A cross beam, 100 mm wide, hangs between two posts at each of its ends, and this part joins the three from above. Their tops are level. From the beam's middle, the posts, each 90 mm square, are centred 96 mm to either side, which leaves 1 mm of play beside the beam. Each post has four M12 threads in its top, on a 45 mm square about its axis. The beam's top has two T-slots for M8 nuts, 25 mm either side of its middle. One end of the loaded beam weighs up to 700 N, and a knife hitting its stop pushes the beam lengthwise with 1.4 kN per end. The beam comes down from above with these parts already on it. We build 120 a year.

Since all three tops are level, a flat plate does the job: it goes on the beam first, then lands on the posts and sets the beam's height by itself.

It measures 282 x 90 mm, flush with the posts' outer faces, in 9.53 mm 6061-T6. Half the weight, 350 N, acts over the 48.5 mm between the beam's screws and the nearest post screws: 17 N m. Between two 13.5 mm holes the section has 63 x 9.53²/6 = 954 mm³, so the stress is 18 MPa. Aluminium is enough, and saves about 1.2 kg a plate against steel on a part that travels.

Eight 13.5 mm holes match the posts. Four 9 mm holes over the beam's slots take M8 screws, whose grip holds the lengthwise push by friction. The plate is laser-cut, drilled, tumbled and anodised.

The part in build123d (millimetres):

```python
"""Cap plate."""

from build123d import *

BOTH = (-1, 1)
CUT = Mode.SUBTRACT
PLATE = 9.53
CLEAR = {3: 3.4, 4: 4.5, 5: 5.5, 6: 6.6, 8: 9, 10: 11, 12: 13.5}
POST, BEAM = 90, 100
GRID = POST / 2
CORES = [(sx * GRID / 2, sy * GRID / 2) for sx in BOTH for sy in BOTH]
BEAM_PLAY = 1
POST_X = (BEAM + POST) / 2 + BEAM_PLAY
FACE_X = POST_X + POST / 2
BEAM_SLOT = BEAM / 4
POST_HOLES = [(sx * POST_X + x, y) for sx in BOTH for x, y in CORES]
CAP_HOLES = [(sx * BEAM_SLOT, sy * GRID / 2) for sx in BOTH for sy in BOTH]


def plate(length, width, t, *drilled, r=3):
    """A plate on z = 0; drilled: (diameter, points)."""
    with BuildPart() as flat:
        with BuildSketch():
            RectangleRounded(length, width, r)
            for d, points in drilled:
                with Locations(*points):
                    Circle(d / 2, mode=CUT)
        extrude(amount=t)
    return flat.part


result = plate(2 * FACE_X, POST, PLATE, (CLEAR[12], POST_HOLES), (CLEAR[8], CAP_HOLES))
```
